Two of these go on each robot, so 400 a year. Each takes one tine of a fork truck, from either end, when the arm is moved to another cell.

The tine is 120 mm wide and 50 thick, and the driver needs 10 mm or more of play on every side. He should also be able to see it inside. The pocket is welded to two steel spacers on its inner side. Taking the pocket's middle as the datum, they stand 187 mm to the front and rear, 7 mm below mid-height, and each is 40 long and 60 high.

The arm weighs 680 kg, so a pocket lifts 3.3 kN. It stays on the arm in service and turns with it, so spare weight is unwelcome. Indoors, with coolant mist.

A rectangular hollow section already has the right shape. At 160 x 120 x 5 mm it is 150 x 110 inside, which gives the tine 15 mm at each side and 60 in height. Sawn to 430 mm, it reaches 8 mm past the outer edges of the spacers, room for the weld.

Both upright walls get a window of 304 x 88 mm with 10 mm corners. The driver can then see the tine, and about 2 of the tube's 9 kg go. Each window ends 15 mm short of the spacers, so they stand on whole wall. At both ends 63 mm of full section remains, where the roof rests on uncut sides and passes the lift into the spacers. Floor and roof stay closed, so the tine slides without catching.

S235 suits the welding. The windows are milled, and the pocket is powder-coated after it is welded.

The part in CadQuery (millimetres):

```python
"""Fork pocket. A hollow section for the tine of a lift truck.
It is drawn on its side about its middle: x runs along the tine, y is up on the robot, and z points away from the spacers."""

import cadquery as cq

FORK_TUBE, FORK_WINDOW = (430, 160, 120, 5), (304, 88, 10)
FORK_CORNER = 10


def fork_tube():
    length, wide, high, wall = FORK_TUBE
    bore = (
        cq.Workplane("XY")
        .box(length, high - 2 * wall, wide - 2 * wall)
        .edges("|X")
        .fillet(FORK_CORNER - wall)
    )
    return cq.Workplane("XY").box(length, high, wide).edges("|X").fillet(FORK_CORNER).cut(bore)


length, width, r = FORK_WINDOW
window = cq.Workplane("XY").box(length, width, FORK_TUBE[1]).edges("|Z").fillet(r)

pocket = fork_tube().cut(window)

result = pocket
```
